Housing of the rotary valve that meters a car engine's idle air; it also passes coolant to warm the throttle body. Datum: shutter axis; x towards the body, y back, z up, mm.
- Body's flat face at x 12 (y/z): air in −3…3/1…16, air out −15…−5.5/−2…19.5; M5 threads −16/31, 31/−9.
- Seal on that face: rubber 1.5 wide, 1.9 high, centred on y −18, 7, 24 and z −5, 22.5; coolant behind y 7.
- Shutter: 14.94 diameter, z −0.5 to 17.5, turns 60°; leakage must be small.
- Bearings: 16×5 below z −5, 11×5 above z 20.
- Coil unit on z −16: 15.9 spigot with O-ring, M4 screws at x/y 2.5/±16.
- Two nipples, 6.02 shanks 7 long, pressed in with retaining compound: from the left at y/z 16/14.5, from behind at x/z 1.5/4. Coolant 2 bar.

−40 to 120 °C, vibration. 100,000 a year.

Hot coolant, pressed bearings and a fine running gap call for metal, and the number calls for a die: A380, pressure die cast.

All three chambers open towards the body, whose flat face closes them. The die therefore forms them directly, and no plugs are needed. The coolant chamber is 10 × 21.5 mm at its mouth and 16 mm deep, with at least 3.5 mm of metal between it and the shutter's bore.

The axis is one stepped bore, finished from the foot: 15.985 mm for the lower bearing, 15 mm for the shutter and 10.99 mm for the upper bearing. Cut in one go, the steps share a centre, which the shutter's 0.03 mm gap depends on. The coil's spigot uses the mouth of the same bore.

The seal's groove is 1.5 mm deep, so the rubber is squeezed 0.4 mm. Nipple seats are drilled to 6 mm for a light press; the retaining compound makes them tight, as a drilled hole may come out wider than the 0.02 mm press allows. Bosses carry the two M5 screws through.

CAD program (CadQuery, mm):

```python
"""Idle housing."""

from math import radians, sin, tan
import cadquery as cq

X, Y, Z = cq.Vector(1, 0, 0), cq.Vector(0, 1, 0), cq.Vector(0, 0, 1)
PITCH = {3: 0.5, 4: 0.7, 5: 0.8, 6: 1}
STOCK, DRAFT, CORE_DRAFT, LEAD_IN = 0.5, 1, 2, 0.4
LEFT = -59
BEARING_SEAT = 15.985
BEARING_W = 5
IDLE_AT = (-71, 27)
IDLE_PARTING = 7
IDLE_FOOT = -16
IDLE_FACE = LEFT - IDLE_AT[0]
IDLE_FLANGE = [(-21.5, -8.5, 2), (25.5, -8.5, 1), (25.5, -14.5, 5), (36.5, -14.5, 5), (36.5, -3.5, 5), (27, -3.5, 1), (27, 26, 4),
               (-10.5, 26, 2), (-10.5, 36.5, 5), (-21.5, 36.5, 5)]
IDLE_SCREWS, IDLE_EAR, IDLE_BOSS = [(-16, 31), (31, -9)], 11.5, 10.8
COIL_SCREWS = [(2.5, -16), (2.5, 16)]
IDLE_LOBES = [  # y, z, depth from the parting, edge radius
    ((-18.5, 24.5), (-5.5, 24), -14, 2.5),  # chambers
    ((-11.5, 11.5), (-10, 24.5), -18, 10.5),  # barrel
    ((-9, 9), (20, 29.5), -15.5, 8), ((-9, 9), (20, 29.5), 2, 1),  # its cap
    ((-12.5, 12.5), (-18, -7.5), -19, 11), ((-22.5, 22.5), (-18, -4), 3.5, 2),  # foot
    *[((y - 6.5, y + 6.5), (-18, -4), -11, 4) for _, y in COIL_SCREWS]]
CHAMBERS = {"outlet": ((-15, -5.5), (-2, 19.5), -4), "inlet": ((-3, 3), (1, 16), 3), "coolant": ((11, 21), (-2, 19.5), -4)}  # y, z, floor
GASKET_Y = (-18, 7, 24)
GASKET_Z = (-5, 22.5)
GASKET_GROOVE = (2.6, 1.5)
FOOT_BEARING_Z, TOP_BEARING_Z = -5, 20
IDLE_BORES = [(BEARING_SEAT, FOOT_BEARING_Z), (15, TOP_BEARING_Z), (10.99, TOP_BEARING_Z + BEARING_W)]  # for bearings 625 and 685
NIPPLE_SEAT = 6
NIPPLE_IN = 7
NIPPLE_BOSS = 12.5
NIPPLES = [((-11, 16, 14.5), X), ((1.5, 29, 4), -Y)]  # mouth and way in
COIL_HOLES = [((*at, IDLE_FOOT), Z, 4, 7.5) for at in COIL_SCREWS]


def outline(sketch, corners):
    """A closed line through corners of (x, y) or (x, y, radius)."""
    last = None
    for before, corner, after in zip(corners[-1:] + corners[:-1], corners, corners[1:] + corners[:1]):
        at, radius = cq.Vector(*corner[:2]), sum(corner[2:])
        back, on = ((cq.Vector(*c[:2]) - at).normalized() for c in (before, after))
        half = back.getAngle(on) / 2
        start, end = at + back * (radius / tan(half)), at + on * (radius / tan(half))
        if last is None:
            sketch = sketch.moveTo(start.x, start.y)
        elif (start - last).Length > 1e-6:
            sketch = sketch.lineTo(start.x, start.y)
        if radius:
            middle = at + (back + on).normalized() * (radius / sin(half) - radius)
            sketch = sketch.threePointArc((middle.x, middle.y), (end.x, end.y))
        last = end
    return sketch.close()


def oblong(us, vs, radius=0):
    return [(us[0], vs[0], radius), (us[1], vs[0], radius), (us[1], vs[1], radius), (us[0], vs[1], radius)]


def around(middle, width):
    return middle - width / 2, middle + width / 2


def prism(x, corners, depth, taper):
    """An outline in y and z, extruded along X from x, with draft."""
    return outline(cq.Workplane("YZ", origin=(x, 0, 0)), corners).extrude(depth, taper=taper)


def turned(at, way, *profile):
    """A profile of (r, z), revolved about the way from a point."""
    solid = outline(cq.Workplane("XZ"), profile).revolve(360, (0, 0, 0), (0, 1, 0))
    return cq.Workplane(obj=solid.val().moved(cq.Location(cq.Plane(at, normal=way))))


def rod(at, way, d, length, taper=0):
    return turned(at, way, (0, 0), (d / 2, 0), (d / 2 - length * tan(radians(taper)), length), (0, length))


def drilled(at, way, d, depth):
    return turned(at, way, (0, -1), (d / 2, -1), (d / 2, depth), (0, depth + 0.3 * d))


def tapped(at, way, m, depth):
    return drilled(at, way, m - PITCH[m], depth + 2 * PITCH[m]).union(rod(at, way, m, depth))


def lead_in(at, way, d):
    return rod(at, way, d + 2 * LEAD_IN, 2 * LEAD_IN, 45)


def gasket_loops(x, width, height, taper):
    """Two loops, round the air ports and round the coolant, from x into the housing."""
    out, into, (low, high) = width / 2, width / 2 - height * tan(radians(taper)), GASKET_Z
    loops = prism(x, oblong((GASKET_Y[0] - out, GASKET_Y[2] + out), (low - out, high + out), 3 + out), -height, taper)
    for front, back in (GASKET_Y[:2], GASKET_Y[1:]):
        loops = loops.cut(prism(x - height, oblong((front + into, back - into), (low + into, high - into), 3 - into), height, taper))
    return loops


def idle_cores():
    """The valve's stepped bore and the coil's screw holes as cast."""
    (r1, z1), (r2, z2), (r3, z3) = ((d / 2 - STOCK, z - STOCK) for d, z in IDLE_BORES)
    bore = turned((0, 0, 0), Z, (0, IDLE_FOOT - 1), (r1 + 0.3, IDLE_FOOT - 1), (r1, z1), (r2 + 0.3, z1), (r2 - 0.3, z2), (r3 + 0.2, z2),
                  (r3, z3), (r3 - 0.8, z3), (r3 - 1, z3 + 1.5, 0.5), (0, z3 + 1.5))
    return [bore, *(rod((*at, IDLE_FOOT - 1), Z, 3, 10, CORE_DRAFT) for at in COIL_SCREWS)]


def idle_casting():
    face = IDLE_FACE + STOCK
    (side, _), (rear, _) = NIPPLES
    housing = prism(IDLE_PARTING, IDLE_FLANGE, face - IDLE_PARTING, DRAFT)
    for ys, zs, depth, radius in IDLE_LOBES:
        lobe = prism(IDLE_PARTING, oblong(ys, zs), depth, 2.5)
        housing = housing.union(lobe.faces(">X" if depth > 0 else "<X").edges("<Y or >Y").fillet(radius))
    for at in IDLE_SCREWS:
        housing = housing.union(rod((IDLE_PARTING, *at), -X, IDLE_BOSS, IDLE_PARTING + IDLE_EAR - IDLE_FACE, CORE_DRAFT))
        housing = housing.cut(turned((IDLE_PARTING, *at), X, (0, -7), (3.1, -7), (2.75, 0), (3.1, 7), (0, 7)))  # clears M5
    housing = housing.union(rod(cq.Vector(*side) + X * 5, -X, NIPPLE_BOSS, 5, CORE_DRAFT))
    for depth in (2, -11.5):
        housing = housing.union(prism(IDLE_PARTING, oblong((rear[1] - 9, rear[1]), around(rear[2], NIPPLE_BOSS), 2), depth, 3))
    for ys, zs, floor in CHAMBERS.values():
        housing = housing.cut(prism(face, oblong(ys, zs, 2), floor - face, CORE_DRAFT).faces("<X").edges().fillet(0.8))
    housing = housing.cut(gasket_loops(face, GASKET_GROOVE[0], GASKET_GROOVE[1] + STOCK, 5))
    for core in idle_cores():
        housing = housing.cut(core)
    return housing


foot = (0, 0, IDLE_FOOT)
# the flange's face and the foot are machined flat
housing = idle_casting().intersect(
    cq.Workplane("XY", origin=(IDLE_FACE - 100, -50, IDLE_FOOT)).box(100, 100, 100, centered=False))
for d, z in IDLE_BORES:
    housing = housing.cut(rod(foot, Z, d, z - IDLE_FOOT))
housing = housing.cut(lead_in(foot, Z, IDLE_BORES[0][0])).cut(lead_in((0, 0, TOP_BEARING_Z), Z, IDLE_BORES[2][0]))
for hole in COIL_HOLES:
    housing = housing.cut(tapped(*hole))
for at, way in NIPPLES:
    housing = housing.cut(drilled(at, way, NIPPLE_SEAT, NIPPLE_IN + 3))

result = housing
```
